Ten a year: the fixed part of a suitcase-like outdoor case, 166 x 362 x 460 mm, which keeps rain and sun off a robot's equipment and carries only the small fittings named here. From the case's middle (x left, y rear, z up), 18 mm pillars pass the floor at x −60 and 10, y ±90, and M16 sockets at x ±15, y 135; the rear wall takes an 80 mm fan at x −32, z 123, a switch whose 5.8 mm shaft passes a 10 mm hole at −35, −12, an M16 socket at −32, −60 and a 40 mm loudspeaker at −5, 188; the roof passes 15 x 20 tubes at x −71, y ±64, a 25 x 11 switch at −6, 61, and posts and cables within x −32 to 20, y −140 to −48. A 3 mm antenna lead passes just behind the front tube. Separate parts keep rain out of the large openings: a louvre at the fan, collars round the tubes, and a coaming under a sensor head round the posts. A lid meets it at x 28, hinged behind at z ±110 and held in front by two 43 x 73 locks at x −10.5, z ±137; it must lift off past wheels on the left, and 60 m³/h of air enters through the floor.

A mould for so large a shell can't be justified for ten, so I fold it from 2.5 mm ASA, which stands sunlight without paint. A laser cuts the blank with all its openings and engraves shallow grooves 5.5 mm apart. The sheet is then folded hot to a 10 mm radius. Flaps 34 mm long from the end walls lie over roof and floor and are riveted there. Rivets alone don't seal the roof: rain that stands against a flap's edge creeps through the 0.1 mm gap and drips inside. Both roof flaps are therefore bedded in polyurethane sealant, over their full 22 mm lap, before they are riveted. The corners stay open for separate caps. Rain creeps under the edges of the two upper caps in the same way, so these too are bedded in the sealant before they are riveted.

The walls stop at x 27.25, but the floor runs on to x 70. The lid thus needs no floor of its own, and can tip out and rise between equipment and wheels.

The pillars pass through 18.4 mm holes, so their load stays out of the plastic. Nineteen small holes serve the loudspeaker.

Air enters by 38 floor slots of 36 x 5 mm. Together they open about 6,600 mm², so 60 m³/h passes at about 2.5 m/s. The grooves stop round the roof switch, to give its seal a flat seat. On the rear wall, grooves under the socket's 19 mm flange and the switch's 48 mm square plate would lead rain into both holes, so they are left out there too, from x −61 to −9 and z −72 to 14.

CAD program (build123d, mm):

```python
"""Case body."""

import math
from build123d import *

LEFT = (1, 0, 0)
REAR = (0, 1, 0)
FRONT = (0, -1, 0)
UP = (0, 0, 1)
BOTH = (1, -1)
HIGH = (Align.CENTER, Align.CENTER, Align.MAX)
CLEAR = {2: 2.4, 3: 3.4, 4: 4.5, 5: 5.5, 6: 6.6}
RIVET_HOLE = {2.5: 2.6, 3: 3.1, 4: 4.2}
CASE_W = 166
CASE_L = 362
CASE_H = 460
CASE_T, CASE_R, FLAP_L, FLAP_GAP, RELIEF = 2.5, 10, 34, 0.1, 2  # on the roof, polyurethane sealant fills the flaps' gap
ROOF = CASE_H / 2 - CASE_T - FLAP_GAP  # outside of the top and bottom walls, under the flaps
SEAM_X = 28
SEAM_GAP = 1.5
FLOOR_EDGE_X = {-1: 70, 1: 72}  # the whole floor belongs to the body, so that the lid lifts out between frame and wheels
RIB_PITCH, RIB_W, RIB_DEEP, ROOF_RIBS = 5.5, 0.8, 0.3, 41
CAP_T = 2.5  # the two upper caps are bedded in the same sealant
CAP_RIVETS = {-1: {"end": [(37, 39)], "top": [(37, 39)], "side": [(39, 39)]},
              1: {"end": [(25, 40), (47.5, 14)], "top": [(24, 39), (47.5, 19)], "side": [(40, 40)]}}  # from the corner, on body and lid
FLAP_RIVETS = [(x, y) for x in (-6, 17) for y in (-158, 158)]
LOCK_X = -10.5
LOCK_Z = 137
LOCK_RIVETS = [(a * 17.5, b * 32.5) for a in BOTH for b in BOTH]
STRIP_RIVETS = [(-45, z) for z in (-102, -76, 91, 117)]
HINGE_Z = 110
HINGE_HOLES = [(11, -17), (14, 0), (11, 17)]
FAN_AT = (-32, 123)
FAN_PITCH = 71.5
LOUVRE_BORE = 72
SOCKET_AT = (-32, -60)
SOCKET_D = 16
MOTOR_SOCKETS = [(s * 15, 135) for s in BOTH]
SWITCH_AT, SWITCH_CUT, SWITCH_FLANGE = (-6, 61), (25, 11), (29, 16)
SWITCH_LAND = 35
FREEWHEEL_AT = (-35, -12)
CAM_PITCH = 36
CAM_SHAFT_D = 10
REAR_LAND_X, REAR_LAND_Z = (-61, -9), (-72, 14)  # no grooves under the socket's flange and the switch's plate: they would lead rain into the holes
SPEAKER_AT = (-5, 188)
GRILLE_D = 4.5
GRILLE_PITCH = 7
ROOF_OPENING = ((-32, 20), (-140, -48))
INLET_X, INLET_Y, INLET_L, INLET_W = (-25, 43), range(-108, 109, 12), 36, 5  # in the floor, between and beside the rails
FLOOR_RAIL_X = (-60, 10)
CASE_BOLTS = [(x, y) for x in FLOOR_RAIL_X for y in (-90, 90)]
SPACER_SPIGOT_D = 18
TUBE_Y = 64
TUBE_CUT = (-62.5, -11, 17)  # opening round a tube: its inner edge in x, and its ends from the tube's axis
TOP_RIVET_SINK = 0.5


def on(point, axis=UP, x_dir=None):
    """The place at a point whose z runs along the axis."""
    return Location(Plane(origin=point, z_dir=axis, x_dir=x_dir))


def polar(radius, angle):
    return radius * math.cos(math.radians(angle)), radius * math.sin(math.radians(angle))


def ring_of(radius, count, first=0):
    return [polar(radius, first + 360 * k / count) for k in range(count)]


def outline(points, plane=Plane.XY):
    """A closed sketch through (u, v) or (u, v, corner radius)."""
    with BuildSketch(plane) as sketch:
        with BuildLine():
            Polyline(*[p[:2] for p in points], close=True)
        make_face()
        for u, v, radius in (p for p in points if len(p) == 3):
            fillet(sketch.vertices().sort_by_distance((u, v, 0))[0], radius)
    return sketch.sketch


def panel(us, vs, radius, plane=Plane.XY):
    """A rectangle between two pairs of limits, with round corners."""
    return outline([(us[a], vs[b], radius) for a, b in ((0, 0), (1, 0), (1, 1), (0, 1))], plane)


def block(xs, ys, zs, mode=Mode.ADD):
    with Locations((min(xs), min(ys), min(zs))):
        Box(abs(xs[1] - xs[0]), abs(ys[1] - ys[0]), abs(zs[1] - zs[0]), align=Align.MIN, mode=mode)


def span(size, middle=0):
    return middle - size / 2, middle + size / 2


def holes(points, d, depth, axis=UP):
    """Holes that enter at the points, from the side to which the axis points."""
    with Locations(*[on(p, axis) for p in points]):
        Cylinder(d / 2, depth, align=HIGH, mode=Mode.SUBTRACT)


def level(points, z):
    return [(x, y, z) for x, y in points]


def about(middle, points):
    return [(middle[0] + u, middle[1] + v) for u, v in points]


RIM_X = {side: SEAM_X + side * SEAM_GAP / 2 for side in BOTH}  # side 1 is the lid, -1 the body
FLAP_X = {side: side * (CASE_W / 2 - CASE_R - RELIEF) for side in BOTH}
FLAPS = {-1: {1: FLAP_L, -1: FLAP_L}, 1: {1: FLAP_L, -1: CASE_R + 0.5}}  # their lengths at top and bottom; the lid's lower ones only round the edge
WALL_HALF, ROOF_HALF = ROOF - CASE_R - RELIEF, CASE_L / 2 - CASE_R - RELIEF
ROOF_RIB_Y = [RIB_PITCH * (k - (ROOF_RIBS - 1) / 2) for k in range(ROOF_RIBS)]


def rib_places(side):
    first = RIM_X[side] + side * RIB_PITCH / 2
    return [first + side * RIB_PITCH * k for k in range(int(abs(FLAP_X[side] - first) / RIB_PITCH + 0.8))]


def cap_rivets(side, faces=("end", "top", "side")):
    """Each rivet of a corner cap, from the corner of the shell: the point under its head, and its axis."""
    marks = CAP_RIVETS[side]
    rivets = {"end": [((-a, CAP_T, -b), REAR) for a, b in marks["end"]], "top": [((-a, -b, CAP_T - TOP_RIVET_SINK), UP) for a, b in marks["top"]], "side": [((CAP_T, -a, -b), LEFT) for a, b in marks["side"]]}
    return [rivet for face in faces for rivet in rivets[face]]


def corner_rivets(side, faces=("end", "top", "side")):
    """The same for all four corners of body or lid, from the middle of the case; the lid has no floor to rivet to."""
    return [(tuple(s * (size / 2 + p) for s, size, p in zip(signs, (CASE_W, CASE_L, CASE_H), point)), tuple(s * a for s, a in zip(signs, axis)))
            for sy in BOTH for sz in BOTH for signs in [(side, sy, sz)] for point, axis in cap_rivets(side, faces) if FLAPS[side][sz] == FLAP_L or axis != UP]


def hinge_rivets(side):
    return [(SEAM_X + side * x, s * HINGE_Z + z) for s in BOTH for x, z in HINGE_HOLES]


LOCK_HOLES = [(LOCK_X + x, s * LOCK_Z + z) for s in BOTH for x, z in LOCK_RIVETS]
FAN_SCREWS, CAM_SCREWS = ([(a * pitch / 2, b * pitch / 2) for a in BOTH for b in BOTH] for pitch in (FAN_PITCH, CAM_PITCH))
FAN_HOLES, CAM_HOLES = about(FAN_AT, FAN_SCREWS), about(FREEWHEEL_AT, CAM_SCREWS)
GRILLE = about(SPEAKER_AT, [(0, 0), *ring_of(GRILLE_PITCH, 6), *ring_of(2 * GRILLE_PITCH, 12)])
LAND_X, LAND_RIBS = span(SWITCH_LAND, SWITCH_AT[0]), [y for y in ROOF_RIB_Y if abs(y - SWITCH_AT[1]) < SWITCH_FLANGE[1] / 2 + RIB_W]


def end_holes(points, d, way):
    holes([(x, way[1] * CASE_L / 2, z) for x, z in points], d, CASE_T, way)


def case_shell(side):
    face, rim = side * CASE_W / 2, RIM_X[side]

    def channel(reach, thick, plane, low):
        return outline([(low, -reach), (face, -reach, CASE_R), (face, reach, CASE_R), (rim, reach), (rim, reach - thick),
                        (face - side * thick, reach - thick, CASE_R - thick), (face - side * thick, thick - reach, CASE_R - thick), (low, thick - reach)], plane)

    def flap(length):
        return [(y, WALL_HALF), (y, z, CASE_R), (y - length, z), (y - length, z - CASE_T), (y - CASE_T, z - CASE_T, CASE_R - CASE_T), (y - CASE_T, WALL_HALF)]

    y, z = CASE_L / 2, CASE_H / 2
    with BuildPart() as rib:
        with BuildSketch(Plane.YZ):
            Rectangle(CASE_L + 2, CASE_H + 2)
            RectangleRounded(CASE_L - 2 * RIB_DEEP, CASE_H - 2 * RIB_DEEP, CASE_R - RIB_DEEP, mode=Mode.SUBTRACT)
        extrude(amount=RIB_W / 2, both=True)
    with BuildPart() as roof_rib:
        foot, low = ROOF - CASE_R - 1, ROOF - RIB_DEEP
        extrude(outline([(rim, low), (face - side * RIB_DEEP, low, CASE_R - RIB_DEEP), (face - side * RIB_DEEP, foot),
                         (face + side, foot), (face + side, ROOF + 1), (rim, ROOF + 1)], Plane.XZ), amount=RIB_W / 2, both=True)
    with BuildPart() as shell:
        extrude(channel(y, CASE_T, Plane.XY, rim), amount=WALL_HALF, both=True)
        extrude(channel(ROOF, CASE_T, Plane.XZ, FLOOR_EDGE_X[side]), amount=ROOF_HALF, both=True)
        for a in BOTH:
            for b, length in FLAPS[side].items():
                extrude(outline([(a * p[0], b * p[1], *p[2:]) for p in flap(length)], Plane.YZ.offset((rim + FLAP_X[side]) / 2)), amount=abs(rim - FLAP_X[side]) / 2, both=True)
        with Locations(*[(x, 0, 0) for x in rib_places(side)]):
            add(rib.part, mode=Mode.SUBTRACT)
        with Locations(*[(0, at, 0) for at in ROOF_RIB_Y]):
            add(roof_rib.part, mode=Mode.SUBTRACT)
        with Locations(*[on(point, axis) for point, axis in corner_rivets(side)]):
            Cylinder(RIVET_HOLE[4] / 2, 9, align=HIGH, mode=Mode.SUBTRACT)
        end_holes(hinge_rivets(side), RIVET_HOLE[3], REAR)
    return shell.part


def tube_opening():
    """Across the case: the cut for a handle tube runs more than half way round the fold."""
    x, z = CASE_R - CASE_W / 2, ROOF - CASE_R
    return [(TUBE_CUT[0], z), (TUBE_CUT[0], z + 2 * CASE_R), (x - 3 * CASE_R, z + 2 * CASE_R), (x, z)]


def roof_opening(more=0.0, height=0.0):
    xs, ys = ((low - more, high + more) for low, high in ROOF_OPENING)
    return panel(xs, ys, 9 + more, Plane.XY.offset(height))


with BuildPart() as body:
    add(case_shell(-1))
    for s in BOTH:
        holes(level(FLAP_RIVETS, s * CASE_H / 2), RIVET_HOLE[3], 6, (0, 0, s))
        extrude(outline(tube_opening(), Plane.XZ.offset(-s * TUBE_Y - TUBE_CUT[2])), amount=TUBE_CUT[2] - TUBE_CUT[1], mode=Mode.SUBTRACT)
    end_holes(LOCK_HOLES, RIVET_HOLE[2.5], FRONT)
    end_holes(STRIP_RIVETS, RIVET_HOLE[3], FRONT)
    block(REAR_LAND_X, (CASE_L / 2 - CASE_T, CASE_L / 2), REAR_LAND_Z)  # before the holes, which pass through it
    end_holes(FAN_HOLES + CAM_HOLES, CLEAR[4], REAR)
    end_holes([FAN_AT], LOUVRE_BORE, REAR)
    end_holes([FREEWHEEL_AT], CAM_SHAFT_D, REAR)
    end_holes([SOCKET_AT], SOCKET_D + 0.2, REAR)
    end_holes(GRILLE, GRILLE_D, REAR)
    block(LAND_X, (LAND_RIBS[0] - RIB_W, LAND_RIBS[-1] + RIB_W), (ROOF - CASE_T, ROOF))
    with BuildSketch(Plane.XY.offset(ROOF)):
        add(roof_opening())
        with Locations(SWITCH_AT):
            Rectangle(*SWITCH_CUT)
    extrude(amount=-CASE_T, mode=Mode.SUBTRACT)
    with BuildSketch(Plane.XY.offset(-ROOF)):
        with Locations(*CASE_BOLTS):
            Circle(SPACER_SPIGOT_D / 2 + 0.2)
        with Locations(*MOTOR_SOCKETS):
            Circle(SOCKET_D / 2 + 0.1)
        with Locations(*[(x, y) for x in INLET_X for y in INLET_Y]):
            SlotOverall(INLET_L, INLET_W)
    extrude(amount=CASE_T, mode=Mode.SUBTRACT)

result = body.part
```
